Crews fill a drone's 16 L spray tank from cans, wearing wet gloves, many times a day. This part closes the tank's neck.

The neck is HDPE, moulded, 24 mm long from the flat mouth down, with a coarse outside thread: 100 mm over the ridges, 95.5 mm between them, 6 mm pitch. The ridge is 1.95 mm wide at its crest, with 30° between its flanks, and makes three turns, from 21 to 3 mm below the mouth. The mouth's opening is 88 mm. A loose rubber ring, 2 mm thick, 88 mm inside and 101.4 mm outside, seals on the mouth when squeezed by 0.4 mm. It should stay with your part when the tank is open.

As the tank empties at 1.6 L/min, air must get in and no liquid out. Use the bought duckbill valve, which snaps into a 4 mm hole in a 2.5 mm wall. There is 90 mm of free height above the mouth. Farm chemicals, sun and hosing. We build 300 craft a year.

Polypropylene stands up to farm chemicals and slides easily on an HDPE thread, so the cap is a PP moulding. PP ages in the sun, so the grade needs a stabiliser.

At 300 a year an unscrewing core isn't worth having. The bore is moulded plain, about 96.4 mm, and the thread is cut on a lathe. Its groove has 0.45 mm of radial play over the neck's ridges, because a moulded neck varies and grit gets in.

Under the crown a groove, 101.1 mm across, grips the rubber ring by its edge, so it stays in the cap. The thread runs out into the same groove, which gives the tool a clean end. The crown is 3 mm where it presses the seal and 2.5 mm inside that, to suit the valve's barb. The valve sits in a 4 mm hole at the centre.

Twenty-four ribs down the skirt give wet gloves a grip on about 109 mm. The cap is 27 mm high, enough to cover the neck's thread.

The model, in CadQuery:

```python
"""Filler cap, as it sits on the neck: z = 0 is the top of its crown, and the neck's mouth is at z = -4.6."""

import math
import cadquery as cq

THREAD_ANGLE = 30
MOUTH_D = 100
MOUTH_PITCH = 6
RIDGE_H, RIDGE_W, RIDGE_PLAY, RIDGE_END = 0.375, 0.325, 0.075, 3  # the neck's ridge and the cap's play on it, as shares of the pitch, and how far below the mouth the ridge ends
FILLER_D, FILLER_H, FILLER_T, FILLER_RIBS, SEAL_T, SEAL_SQUEEZE = 107, 27, 3, 24, 2, 0.4


def turned(points):
    """The solid of revolution about z of a profile of (radius, z)."""
    return cq.Workplane("XZ").polyline(points).close().revolve(360, (0, 0, 0), (0, 1, 0))


def thread_groove(root, width, start, open_r, pitch, turns=5):
    """The turns of a trapezoidal groove, from its root out to that radius."""
    wide = width + 2 * abs(open_r - root) * math.tan(math.radians(THREAD_ANGLE / 2))
    path = cq.Wire.makeHelix(pitch, pitch, root)
    groove = (
        cq.Workplane("XZ")
        .polyline([(open_r, -wide / 2), (root, -width / 2), (root, width / 2), (open_r, wide / 2)])
        .close()
        .sweep(path, isFrenet=True)
    )
    return [groove.translate((0, 0, start + i * pitch)) for i in range(turns)]


def cap_thread(d, pitch, mouth, way):
    """For a cap that has the neck's mouth at that height and opens up (1) or down (-1): its bore's radius, and its groove's
    root radius, root width and the height of one turn."""
    return (d / 2 + (RIDGE_PLAY - RIDGE_H) * pitch, d / 2 + RIDGE_PLAY * pitch, round((RIDGE_W + RIDGE_PLAY) * pitch, 2),
            mouth + way * RIDGE_END)


FILLER_CORE, *FILLER_GROOVE = cap_thread(MOUTH_D, MOUTH_PITCH, SEAL_SQUEEZE - SEAL_T - FILLER_T, -1)
SEAL_SEAT, SEAL_GROOVE = 2 * FILLER_GROOVE[0] + 0.2, 6
VENT_HOLE = 4
FILLER_INSIDE = [(VENT_HOLE / 2 - 0.05, 0), (VENT_HOLE / 2 + 0.05, 0.5 - FILLER_T), (MOUTH_D / 2 - 7, 0.5 - FILLER_T),
                 (MOUTH_D / 2 - 6.5, -FILLER_T), (FILLER_CORE - 0.12, -FILLER_T), (FILLER_CORE + 0.1, 2.5 - FILLER_H),
                 (MOUTH_D / 2 + 1, -FILLER_H)]


def filler_moulding():
    """A valve in its crown lets air in as the tank empties."""
    r = FILLER_D / 2
    body = turned([(r - 2.5, 0), (r - 0.6, -2), (r, -FILLER_H), *FILLER_INSIDE[::-1]])
    rib = (
        cq.Workplane("XY", origin=(r - 1, 0, -3))
        .circle(1.4)
        .workplane(offset=3 - FILLER_H)
        .center(0.4, 0)
        .circle(1.7)
        .loft()
        .val()
    )
    ribs = cq.Workplane("XY").polarArray(0, 0, 360, FILLER_RIBS).eachpoint(lambda loc: rib.moved(loc), True)
    return body.union(ribs)


root, width, height = FILLER_GROOVE
result = filler_moulding()
for turn in thread_groove(root, width, height - 4.75 * MOUTH_PITCH, FILLER_CORE - 0.5, MOUTH_PITCH):
    result = result.cut(turn.rotate((0, 0, 0), (0, 0, 1), 90))  # it runs out in the seal's groove
result = result.cut(
    cq.Workplane("XY", origin=(0, 0, -FILLER_T)).circle(SEAL_SEAT / 2).extrude(-SEAL_GROOVE)
)
```
